- Final gear on each of a crawler's two driven axles; 200 a year.
- Datum: outer face of the axle's 6802 bearing, whose inner ring measures 15 to 17.9 mm. The gear holds this ring in place and must not rub on the seal or outer ring.
- Axle 14.98 mm, with a 5 x 5 x 16 key standing 2 mm proud. A circlip on the axle starts 16 mm out.
- Mates with an idler, module 1, 20 degrees, its face from 3.8 to 9.8 mm. The ratio needs 30 teeth here.
- Room: 26.5 mm across up to 2.5 mm out, 33.2 mm across from there to 10.3 mm, then 24 mm.
- Torque up to 20 N m if one axle jams, in both directions.
- Greased and sealed.

Bearing and circlip are 16 mm apart, so the hub fills that length and serves as the spacer too. Its inner end has a nose from 15.8 to 17.8 mm across that stands 0.5 mm proud. It touches the bearing's inner ring only.

The teeth are 6 mm wide and sit where the idler runs, 3.8 mm from the bearing. The hub is 23 mm across, which leaves 1.7 mm over the keyway's middle and 1.4 mm at its corners, and still passes the 24 mm bore outside. At 20 N m the key's flank carries 20 / 0.0075 = 2,667 N over 2.4 x 11 mm, about 100 MPa.

The material is 16MnCr5: turned, broached, hobbed and case-hardened, with the bore ground last so that the teeth run true to the axle.

CAD program (CadQuery, mm):

```python
"""Axle gear."""

import math
import cadquery as cq

LEAD_IN = 0.4
AXLE_D = 15
BEARING_W = 5
BEARING_X = 74
KEY_LONG = 16
AXLE_KEY_W = 5
AXLE_KEY_OVER = 2.3
AXLE_GEAR_Z = 30
GEAR_W, GEAR_X, BACKLASH = 6, 82.8, 0.1
GEAR_HUB_X = BEARING_X + BEARING_W
GEAR_CLIP_X = GEAR_HUB_X + KEY_LONG
GEAR_HUB_D = 23


def polar(r, degrees):
    return r * math.cos(math.radians(degrees)), r * math.sin(math.radians(degrees))


def gear_teeth(teeth, start):
    """Involute spur teeth of module 1 and 20 degrees, the first on +x."""
    pitch, angle = teeth / 2, math.radians(20)
    base, root, tip = pitch * math.cos(angle), pitch - 1.25, pitch + 1
    radii = [base + (tip - base) * (k / 4) ** 1.5 for k in range(5)]
    rolled = [math.acos(min(1, base / r)) for r in radii]
    half = [math.degrees((math.pi / 2 - BACKLASH) / teeth + math.tan(angle) - angle - math.tan(a) + a) for a in rolled]
    step = 360 / teeth
    sketch = cq.Workplane("XY", origin=(0, 0, start)).moveTo(*polar(root, -half[0]))
    for k in range(teeth):
        mid = step * k
        rise, fall = ([polar(r, mid + s * h) for r, h in zip(radii, half)] for s in (-1, 1))
        sketch = (
            sketch.lineTo(*rise[0])
            .spline(rise[1:], includeCurrent=True)
            .threePointArc(polar(tip, mid), fall[-1])
            .spline(fall[-2::-1], includeCurrent=True)
            .lineTo(*polar(root, mid + half[0]))
            .threePointArc(polar(root, mid + step / 2), polar(root, mid + step - half[0]))
        )
    return sketch.close()


AXLE_GEAR_FACE, AXLE_GEAR_SEAT = GEAR_X - GEAR_HUB_X, GEAR_CLIP_X - GEAR_HUB_X
GEAR_HUB_R = GEAR_HUB_D / 2
AXLE_GEAR_NOSE = [(7.9, 0), (8.9, 0), (8.9, 0.5), (GEAR_HUB_R - 0.4, 0.5), (GEAR_HUB_R, 0.9)]  # it touches the bearing's inner ring only
AXLE_GEAR_PROFILE = [*AXLE_GEAR_NOSE, (GEAR_HUB_R, AXLE_GEAR_FACE - LEAD_IN), (GEAR_HUB_R + LEAD_IN, AXLE_GEAR_FACE),
                     (GEAR_HUB_R + LEAD_IN, AXLE_GEAR_FACE + GEAR_W), (GEAR_HUB_R, AXLE_GEAR_FACE + GEAR_W + LEAD_IN),
                     (GEAR_HUB_R, AXLE_GEAR_SEAT - LEAD_IN), (GEAR_HUB_R - LEAD_IN, AXLE_GEAR_SEAT), (AXLE_D / 2, AXLE_GEAR_SEAT), (AXLE_D / 2, 0.4)]

hub = cq.Workplane("XZ").polyline(AXLE_GEAR_PROFILE).close().revolve(360, (0, 0, 0), (0, 1, 0))
toothed_ring = gear_teeth(AXLE_GEAR_Z, AXLE_GEAR_FACE).moveTo(0, 0).circle(GEAR_HUB_R).extrude(GEAR_W)
keyway = cq.Workplane("XY").box(AXLE_D / 2 + AXLE_KEY_OVER, AXLE_KEY_W, AXLE_GEAR_SEAT, centered=(False, True, False))

result = hub.union(toothed_ring).cut(keyway)
```
